Between a robot's elbow fitting and its wrist drive we need a straight hollow beam. Measure from the shoulder of the elbow fitting; the wrist fitting's shoulder is 159 mm further on.

Each fitting enters the beam with a tongue 30.7 mm wide, 25.7 mm high and 35 mm long, bonded with epoxy. M4 threads run through each tongue's width at mid-height, 7 and 29 mm from its shoulder. The shoulders allow an outside of up to 39 x 38 mm. A cable socket sits on one of the upright sides, held by two 2.2 mm tapping screws 85 mm from the datum and 9.8 mm above and below mid-height.

Bending in the vertical plane reaches 36 N m at the elbow end, and twist reaches 10 N m. The beam's weight loads the elbow motor, so keep it light. Quantity: 100 a year.

Bending and twist together call for a closed section, and the tongues set its inside at 31 x 26 mm with 0.3 mm left for epoxy. A 2 mm wall makes it 35 x 30 mm outside, within the fittings' shoulders.

At 36 N m the stress is about 36,000 x 15 / 32,600 = 17 MPa. Twist adds 10,000 / (2 x 33 x 28 x 2) = 2.7 MPa. Both are low for 6063-T6, and the 159 mm piece weighs only about 0.1 kg.

The four pairs of 4.5 mm screw holes go through the upright sides at mid-height, where vertical bending hardly stresses the wall. Two 1.7 mm pilot holes take the socket's tapping screws.

With a constant section there is nothing to mill. Extruded tube is sawn to length and drilled in a jig.

CAD program (build123d, mm):

```python
"""Forearm tube. x runs along it from the elbow's axis, 124 mm before the elbow fitting's shoulder; y is up and z lies across."""

import math
from types import SimpleNamespace
from build123d import *

FOREARM = 358
CLEARANCE = {2: 2.4, 2.5: 2.9, 3: 3.4, 4: 4.5, 5: 5.5, 6: 6.6}
PILOT_HOLE = {2.2: 1.7, 2.9: 2.3}
SLIP = 0.02
SOCKET_L = 8
SOCKET_H = 5.2
SOCKET_INSET = 3.5
MOTOR_SOCKET_H = 3.4
EAR_HOLES = [(-SOCKET_L / 2, y) for y in (-9.8, 9.8)]
FORE_SOCKET_X = 213
OUTPUT_Z = 2
COVER_T = 10
BOARD_T = 1.2


def square(pitch):
    return [(x * pitch / 2, y * pitch / 2) for x, y in ((1, 1), (-1, 1), (-1, -1), (1, -1))]


def polar(r, angle):
    return r * math.cos(math.radians(angle)), r * math.sin(math.radians(angle))


def bolt_circle(d, count, start=0):
    return [polar(d / 2, start + 360 * k / count) for k in range(count)]


def module_size(**sizes):
    m = SimpleNamespace(**sizes)
    m.split_z, m.flange_z = m.gear_z - m.flange_t / 2, m.gear_z - m.flange_t
    m.stack_z = m.flange_z - 0.5 - m.coil
    m.cover_z = m.rotor_z - 3
    m.board_z, m.back_z = m.cover_z - 1 - BOARD_T, m.cover_z - COVER_T
    m.socket_x, m.socket_z = m.side / 2 - SOCKET_INSET, m.board_z - SOCKET_H / 2
    m.motor_z, m.seat_d = m.board_z - MOTOR_SOCKET_H / 2, m.roller_od + SLIP
    m.ties, m.posts = square(m.tie_pitch), [(s * m.post_x, s * (m.room_w / 2 - 3.5)) for s in (1, -1)]
    m.screws, m.drive_pins = bolt_circle(m.circle, m.count, 180 / m.count), bolt_circle(m.circle, 2)
    m.ribs, m.stop = bolt_circle(m.roller_od - 2, 2, 90), [(side * m.stop_r, 0) for side in m.stop_sides]
    return m


SMALL = module_size(name="Small", side=44, corner=10, tie_pitch=33, tie=2.5, roller_id=20, roller_od=31, hub_d=23.5, hub_h=0,
                    gear_z=-12, flange_t=2, flange_d=41, bore=39.5, stage_d=18, stage_z=-17, gears=((5.4, 27), (3.6, 14.4)), ratio=30,
                    stator_id=21, stator_od=34, stack=6, coil=1.5, slots=12, rotor_od=38.5, rotor_z=-26, disc_t=2,
                    circle=14, count=4, screw=3, screw_l=8, grip=2.5, pin=2.5, stop_d=2.5, stop_l=8, stop_in=5.5, stop_r=18.7, stop_sides=(-1,), groove=2.4,
                    room_w=31, room_h=7.8, post_x=0, rated_amps=1.4, amps=4, rated=3.5, peak=10, speed=220)
TUBE_W = 35
TUBE_H = 30
TUBE_WALL = 2
TONGUE_SCREWS = (7, 29)
FORE_START = 124
ROLL_FLANGE = 6
WRIST_FOOT = 28
FORE_END = FOREARM - WRIST_FOOT - OUTPUT_Z + SMALL.back_z - ROLL_FLANGE


def boss(d, z0, z1, at=((0, 0),), on=Plane.XY, mode=Mode.ADD):
    with Locations(*[on.location * Pos(x, y, (z0 + z1) / 2) for x, y in at]):
        Cylinder(d / 2, abs(z1 - z0), mode=mode)


def bore(d, z0, z1, at=((0, 0),), on=Plane.XY):
    boss(d, z0, z1, at, on, Mode.SUBTRACT)


def block(x, y, z, on=Plane.XY, mode=Mode.ADD):
    with Locations(on.location * Pos(*[sum(span) / 2 for span in (x, y, z)])):
        Box(*[abs(b - a) for a, b in (x, y, z)], mode=mode)


def slab(sketch, z0, z1, on=Plane.XY, mode=Mode.ADD):
    extrude(sketch.moved(on.offset(min(z0, z1)).location), abs(z1 - z0), dir=on.z_dir, mode=mode)


def rounded_box(w, h, r, at=(0, 0)):
    with BuildSketch() as s:
        with Locations(at):
            RectangleRounded(w, h, r)
    return s.sketch


ALONG_X = Plane.YZ  # its x, y, z are the piece's y, z, x
FOREARM_SCREWS = [FORE_START + x for x in TONGUE_SCREWS] + [FORE_END - x for x in TONGUE_SCREWS]
FORE_SOCKET = Plane((FORE_SOCKET_X, 0, -(TUBE_W + SOCKET_H) / 2), x_dir=(1, 0, 0), z_dir=(0, 0, -1))


def tube(start, end, screws, socket):
    slab(rounded_box(TUBE_H, TUBE_W, TUBE_WALL), start, end, ALONG_X)
    block((start, end), *[(TUBE_WALL - v / 2, v / 2 - TUBE_WALL) for v in (TUBE_H, TUBE_W)], mode=Mode.SUBTRACT)
    bore(CLEARANCE[4], -TUBE_W, TUBE_W, [(x, 0) for x in screws])
    bore(PILOT_HOLE[2.2], -SOCKET_H / 2 - TUBE_WALL, 0, EAR_HOLES, socket)


with BuildPart() as p:
    tube(FORE_START, FORE_END, FOREARM_SCREWS, FORE_SOCKET)

result = p.part
```
